A toy quadcopter needs a front shell that carries a tilting camera and two headlights. From the craft's middle: x sideways, -y forward, z above ground.

1. Camera: 16 wide, 11.4 high, on 3 mm trunnions at y -63.5, z 20.8, ending at x ±10.75. It enters from behind. Rubber rings 1 mm thick bear on its collars at x ±8.1 and must give friction. Stop it when level.
2. Lenses: 6 mm, at x ±21.9, z 31.8, from behind; their ears stop at y -58.4.
3. Upper shell: descends behind the line (12.9, -60), (15.9, -49.8), (21.4, -48.8), (24.8, -49.8), (32, -55.6). Its 2.4 mm pegs at (±5.5, -56.8) reach z 34.3.
4. Lower shell: starts at y -57.5 below z 22; its fingers keep the trunnions from backing out. Lugs at (±16, -61), underside z 18.1, take 1.4 mm screws.
5. Skin at y -50: centre 38.3 high, shoulders 42.9 at x 18 to 25, half width 27.5 at z 22.
6. Hold a 0.8 mm aerial wire across the front near z 31.

Camera and lenses all enter from behind, so the nose is an ABS shell drawn along y, with 1.2 mm walls.

Each trunnion lies in a 3.2 mm slot, open to the rear, in a wall at x 8.95. About 0.8 mm is left between that wall and the collar, so the 1 mm ring is squeezed by 0.2 mm and gives the friction. The camera's arch is 16.4 mm wide, and its crown is 5.7 mm above the axis. That is half the camera's height, so the crown stops it when level.

A block round each 6.1 mm lamp bore ends at y -58.4, where the lens's ear lands.

At the top, two tabs with 2.6 mm eyes reach under the upper shell and take its pegs. Two screw holes in the floor do the rest. Eyes and holes both run vertically, so one slide from below forms all four.

Three pegs, set alternately above and below the wire, hold the aerial by weaving. The shallow discs on the shoulders are decoration.

The part in build123d (millimetres):

```python
"""Nose."""

import math
from functools import cache
from build123d import *

DRAFT, POST_DRAFT, RIB_DRAFT, SHUT_OFF = 1.0, 0.8, 0.6, 3.0
SEAM = 0.2  # gap between covers
PLAY = 0.1
SPLIT, BELLY, CHINE = 22, 16.7, 20
NOSE_Y, TAIL_Y = -68, 63
HULL = [
    (-72, 11.4, 33.4, 14.5, 33.4, 18.5, 32.9, 22.8, 31.4, 25.0, 27.0, 25.2, 3.0, 17.0),
    (-66, 11.8, 35.3, 14.5, 35.4, 18.5, 35.6, 23.8, 35.0, 25.6, 30.5, 25.8, 3.0, 16.9),
    (-60, 12.0, 37.0, 14.5, 37.1, 18.5, 37.4, 24.4, 37.3, 26.1, 33.0, 26.4, 3.1, 16.8),
    (-56, 12.2, 37.6, 14.5, 37.7, 18.5, 38.3, 24.6, 38.2, 26.5, 34.0, 26.8, 3.3, BELLY),
    (-50, 12.3, 38.3, 14.7, 38.8, 18.1, 42.9, 24.8, 42.7, 27.2, 36.0, 27.5, 3.6, BELLY),
    (-46, 12.3, 38.7, 14.8, 39.3, 18.1, 43.6, 25.0, 43.4, 27.7, 36.5, 28.0, 3.6, BELLY),
    (-30, 12.4, 40.1, 15.3, 40.5, 18.6, 42.6, 25.6, 42.3, 28.2, 37.0, 28.5, 3.6, BELLY),
    (-17, 12.5, 40.9, 15.3, 40.9, 18.7, 41.3, 25.4, 40.6, 27.4, 36.0, 27.7, 3.5, BELLY),
    (-7, 12.5, 41.1, 15.0, 41.0, 17.8, 40.6, 22.8, 38.8, 24.0, 35.0, 24.3, 3.0, BELLY),
    (4, 12.5, 41.2, 14.5, 41.1, 17.0, 40.6, 20.6, 38.3, 21.2, 35.0, 21.5, 2.6, BELLY),
    (22, 12.0, 41.1, 14.0, 41.0, 16.0, 40.6, 20.2, 38.2, 20.7, 35.0, 21.0, 2.5, BELLY),
    (54, 10.0, 40.3, 12.2, 40.2, 14.2, 40.0, 18.2, 37.7, 18.6, 34.5, 18.9, 2.3, BELLY),
    (66, 9.0, 38.9, 11.0, 38.8, 13.0, 38.6, 16.3, 35.6, 16.8, 32.0, 17.1, 2.0, BELLY),
]
HULL_BLENDS = (1.0, 1.8, 2.8, 2.6, 1.6, 0, 0.8, 1.0)  # length of the blend at each corner of a section
HULL_STEP = 3  # between lofted sections
NOSE_SEAM, NOSE_SEAM_R = [(12.9, -60), (15.9, -49.8), (21.4, -48.8), (24.8, -49.8), (32, -55.6)], 2  # in plan, over the shoulder
NOSE_BACK = -57.7
MEDIUM = 1.4
NOSE_SCREW_X, NOSE_SCREW_Y, NOSE_FLOOR = 16, -61, 16.8
EYE_X, EYE_Y, EYE_TOP, EYE_WALL, PEG_D = 5.5, -56.8, 35.8, 1.4, 2.4  # eyes of the nose, and the upper shell's pegs in them
NOSE_WALL = 1.2
BROW = [(11, NOSE_Y), (13.8, -67.7), (18.5, -64.2), (23.5, -62), (30, -57.9)]  # in plan, at the lamps
CHEEK = [(9, -67), (17, -67), (30, -63)]
BROW_TOP, CHEEK_TOP, CHEEK_SLOPE, CHEEK_R = 35, 28.4, 6, 1.6
CHIN_HALF, CHIN_Z = 12.5, 15.3
DISC_X, DISC_Z, DISC_D, DISC_SLOPE, DISC_DEPTH, DISC_BACK = 21.2, 40.2, 6.6, 37, 0.25, -50.2
LAMP_X = 21.9
LAMP_Z = 31.8
LAMP_SEAT = -59.4
LAMP_D = 6
LAMP_BLOCK = 1
LENS_TAIL = 2
WIFI_Y, WIFI_Z, WIFI_D, WIFI_PEGS = -65.8, 31, 0.8, (-10, 0, 10)  # the Wi-Fi aerial is woven between pegs behind the brow
GLUE_GAP = 0.1
TILT_Y, TILT_Z = -63.5, 20.8
CAMERA_W = 16
CAMERA_H = 11.4
CAMERA_R = 4.8
TRUNNION_D = 3
BEARING_X = 8.95
BEARING_T = 1.2


def tan(degrees):
    return math.tan(math.radians(degrees))


def both(*solids):
    """Solids and their mirror images left to right."""
    return [*solids, *(s.mirror(Plane.YZ) for s in solids)]


def symmetric(points):
    """The whole outline from its +x half."""
    return [*points, *((-x, y) for x, y in reversed(points))]


def inset(points, by):
    """A counter-clockwise polygon with its sides moved inward."""
    corners = [Vector(p) for p in points]
    inward = [Vector(0, 0, 1).cross(b - a).normalized() for a, b in zip(corners, corners[1:] + corners[:1])]
    moved = [p + (m + n) * (by / (1 + m.dot(n))) for p, m, n in zip(corners, inward[-1:] + inward, inward)]
    return [(p.X, p.Y) for p in moved]


def outline(points, radius=0):
    """A polygon, its corners rounded."""
    with BuildSketch() as sketch:
        Polygon(*points, align=None)
        if radius:
            fillet(sketch.vertices(), radius)
    return sketch.sketch


def drafted(sketch, z0, z1, angle=DRAFT):
    """The sketch raised from z0 to z1, up or down, its walls leaning in by the draft angle."""
    way = Vector(0, 0, math.copysign(1, z1 - z0))
    solid = Solid.extrude(sketch.face().moved(Pos(0, 0, z0)), way * abs(z1 - z0))
    walls = [f for f in solid.faces() if abs(f.normal_at().Z) < 0.5]
    return solid.draft(walls, Plane((0, 0, z0), z_dir=way), angle) if angle else solid


def post(x, y, d, root, tip, angle=POST_DRAFT):
    """A boss or a core pin along z, d across at its tip and wider at its root."""
    high = abs(tip - root)
    plane = Plane((x, y, root), z_dir=(0, 0, tip - root))
    return Solid.make_cone(d / 2 + high * tan(angle), d / 2, high, plane) if angle else Solid.make_cylinder(d / 2, high, plane)


def rib(x0, x1, y0, y1, root, tip, angle=RIB_DRAFT):
    """A rib or block along z, true to size at its tip and wider at its root."""
    return drafted(outline([(x0, y0), (x1, y0), (x1, y1), (x0, y1)]), tip, root, -angle)


def along_y(solid):
    """A feature drawn along z in (x, height), laid along y: its z becomes -y."""
    return solid.moved(Plane.XZ.location)


def between(rows, at):
    """The row at a place, on curves that pass through the given rows and never overshoot them."""
    rates = [[(v - u) / (b[0] - a[0]) for u, v in zip(a, b)] for a, b in zip(rows, rows[1:])]
    slopes = [rates[0], *([2 * p * q / (p + q) if p * q > 0 else 0 for p, q in zip(a, b)] for a, b in zip(rates, rates[1:])), rates[-1]]
    k = min(max(sum(r[0] <= at for r in rows) - 1, 0), len(rows) - 2)
    h = rows[k + 1][0] - rows[k][0]
    t = (at - rows[k][0]) / h
    return [(1 + 2 * t) * (1 - t) ** 2 * a + t * (1 - t) ** 2 * h * p + t * t * (3 - 2 * t) * b + t * t * (t - 1) * h * q
            for a, b, p, q in zip(rows[k], rows[k + 1], slopes[k], slopes[k + 1])]


def hull_corners(y):
    """The corners of the hull's section on the +x side, from the top down."""
    *top, half, bilge, belly = between(HULL, y)[1:]
    return [Vector(x, y, z) for x, z in (*zip(top[::2], top[1::2]), (half, SPLIT), (half - 0.1, CHINE), (half - bilge, belly))]


def hull_section(y, wall, part):
    """The section at y, a wall inside the skin: "upper", "lower" or "whole". A room runs 1 past the split."""
    outer, ahead = hull_corners(y), hull_corners(y + 0.1)
    chain = [Vector(0, y, outer[0].Z), *outer, Vector(0, y, outer[-1].Z)]
    inward = [Vector(0, 1, 0).cross(b - a).normalized() for a, b in zip(chain, chain[1:])]
    corners = []
    for p, q, m, n in zip(outer, ahead, inward, inward[1:]):
        lean = max(abs((q - p).dot(m)), abs((q - p).dot(n))) / 0.1
        corners.append(p + (m + n) * (wall * math.hypot(1, lean) / (1 + m.dot(n))))
    corners[5] = Vector(corners[5].X, y, SPLIT + bool(wall) * {"upper": -1, "lower": 1, "whole": 0}[part])
    kept = {"upper": slice(0, 6), "lower": slice(5, 8), "whole": slice(0, 8)}[part]
    share = [(min(blend / (p - a).length, 0.42), min(blend / (p - b).length, 0.42)) for a, p, b, blend in zip(chain, outer, chain[2:], HULL_BLENDS)]
    chain = [Vector(0, y, corners[0].Z), *corners, Vector(0, y, corners[-1].Z)]
    right = [(p + (a - p) * s, p, p + (b - p) * t) for a, p, b, (s, t) in zip(chain, corners, chain[2:], share)][kept]
    ring = right + [tuple(Vector(-p.X, y, p.Z) for p in reversed(bend)) for bend in reversed(right)]
    edges = []
    for bend, following in zip(ring, ring[1:] + ring[:1]):
        if (bend[2] - bend[0]).length:
            edges.append(Edge.make_bezier(*bend))
        edges.append(Edge.make_line(bend[2], following[0]))
    return Wire(edges)


@cache
def hull(wall, part):
    """The lofted body: the nose's stretch of it if whole, else the shells', closed at the tail."""
    if part == "whole":
        return Solid.make_loft([hull_section(HULL[0][0] + k * HULL_STEP / 2, wall, part) for k in range(20)])
    body = Solid.make_loft([hull_section(y, wall, part) for y in range(-66 if wall else -63, HULL[-1][0] + 1, HULL_STEP)])
    return body.split(Plane((0, TAIL_Y - wall, SPLIT), z_dir=(0, -1, -tan(DRAFT) if part == "upper" else tan(DRAFT))))


def nose_plan(gap):
    """All that lies ahead of the nose's seam from above, and gap behind it."""
    return outline(inset(symmetric([(NOSE_SEAM[-1][0], -90), *reversed(NOSE_SEAM)]), -gap), NOSE_SEAM_R)


def chin_zone(gap, top=SPLIT + 2):
    """All that lies ahead of the lower shell, and gap behind it."""
    back = [(NOSE_BACK + gap + abs(z - SPLIT) * tan(SHUT_OFF), z) for z in (0, SPLIT, top)]
    return along_x([(-91, 0), *back, (-91, top)], -30, 30)


def nose_zone():
    """The nose's part of the hull."""
    with BuildPart() as zone:
        add(drafted(nose_plan(0), SPLIT - 1, 60, 0))
        split(bisect_by=Plane((0, NOSE_BACK, SPLIT + 0.05), z_dir=(0, -tan(SHUT_OFF), 1)))
        add(chin_zone(0, CHEEK_TOP))
    return zone.part


@cache
def nose_form(wall):
    """The nose as one solid, or the room a wall inside it: the hull, faced off by brow and cheeks, on its chin."""
    brow = Pos(0, 0, BROW_TOP - 0.4 * wall) * outline(inset(symmetric([*BROW, (30, -40)]), wall), 2).face()
    ledge = Plane((0, LAMP_SEAT, CHEEK_TOP + 0.3 - wall), z_dir=(0, -tan(CHEEK_SLOPE), 1))
    with BuildPart() as face:
        add(drafted(outline(inset(symmetric([*CHEEK, (30, -42)]), wall), 2), 5, BROW_TOP, 0))
        split(bisect_by=ledge, keep=Keep.BOTTOM)
        fillet(face.faces().sort_by(Axis.Z)[-1].edges(), CHEEK_R - wall)
        add([Solid.extrude(brow, (0, 0, -31)), Solid.extrude(brow, (0, 9, 11))])
    with BuildPart() as form:
        add(hull(wall, "whole"))
        add(face.part, mode=Mode.INTERSECT)
        chin = outline(inset(symmetric([(CHIN_HALF, CHIN_Z), (CHIN_HALF, SPLIT)]), wall), 0.6)
        add(along_y(drafted(chin, -NOSE_BACK - 1 - wall, -NOSE_Y - wall - 0.2)))
    return form.part


def along_x(profile, x0, x1):
    """An outline in (y, z), drawn out from x0 to x1."""
    return Solid.extrude(Plane.YZ.offset(x0).location * outline(profile).face(), (x1 - x0, 0, 0))


def camera_arch():
    """The opening in the nose that the camera tilts in."""
    half, top = CAMERA_W / 2 + SEAM, TILT_Z + CAMERA_H / 2
    return along_y(drafted(outline(symmetric([(half, 5), (half, top)]), CAMERA_R + 0.1), 0.5 - NOSE_Y, -NOSE_BACK - 1, -SHUT_OFF))


def nose_screw_hole():
    return post(NOSE_SCREW_X, NOSE_SCREW_Y, MEDIUM + 0.3, CHIN_Z - 4, NOSE_FLOOR + NOSE_WALL + 0.1)


def nose_eye():
    return post(EYE_X, EYE_Y, PEG_D + 2 * PLAY, CHIN_Z - 4, EYE_TOP + 0.3, RIB_DRAFT)


slot = TRUNNION_D + 2 * PLAY
with BuildPart() as fittings:  # drawn in (x, height)
    add(rib(BEARING_X, BEARING_X + BEARING_T, CHIN_Z, TILT_Z + 4, 70, -NOSE_BACK - 1, 0.5))  # bearing wall of a trunnion
    add(rib(BEARING_X - 1, BEARING_X + 2, TILT_Z - slot / 2, TILT_Z + slot / 2, -NOSE_BACK - 2, -TILT_Y), mode=Mode.SUBTRACT)
    with Locations(Location((BEARING_X + 0.5, TILT_Z, -TILT_Y), (0, 90, 0))):
        Cylinder(slot / 2, 3, mode=Mode.SUBTRACT)
    add(rib(LAMP_X - 3.9, 30, LAMP_Z - 3.9, 37.6, 70, -LAMP_SEAT - LAMP_BLOCK))  # block round a lamp
with BuildPart() as room:
    add(nose_form(NOSE_WALL))
    add(both(*(along_y(s) for s in fittings.solids())), mode=Mode.SUBTRACT)
    add([along_y(post(x, WIFI_Z + (-1) ** k * WIFI_D, 1.2, 70, -WIFI_Y - 1.2)) for k, x in enumerate(WIFI_PEGS)], mode=Mode.SUBTRACT)
with BuildPart() as tab:  # under the upper shell's tongue
    half = PEG_D / 2 + PLAY + EYE_WALL
    add(along_y(rib(EYE_X - half, EYE_X + half, EYE_TOP - NOSE_WALL, EYE_TOP, 66, -EYE_Y - half)))
    add(hull(NOSE_WALL / 2, "whole"), mode=Mode.INTERSECT)
    add(nose_eye(), mode=Mode.SUBTRACT)
with BuildPart() as disc:  # sunk into a shoulder
    with BuildSketch(Plane.XZ.offset(-DISC_BACK)):
        with Locations((DISC_X, DISC_Z)):
            Ellipse(DISC_D / 2, DISC_D / 2 * math.sin(math.radians(DISC_SLOPE)))
    extrude(amount=10)
    add(hull(DISC_DEPTH, "whole"), mode=Mode.SUBTRACT)
with BuildPart() as nose:
    add(nose_form(0))
    add(room.part, mode=Mode.SUBTRACT)
    add(nose_zone(), mode=Mode.INTERSECT)
    add(both(tab.solid()))
    add(camera_arch(), mode=Mode.SUBTRACT)
    lamp = along_y(post(LAMP_X, LAMP_Z, LAMP_D + GLUE_GAP, 70, -LAMP_SEAT - LENS_TAIL, 0))
    add(both(lamp, disc.solid(), nose_screw_hole()), mode=Mode.SUBTRACT)

result = nose.part
```
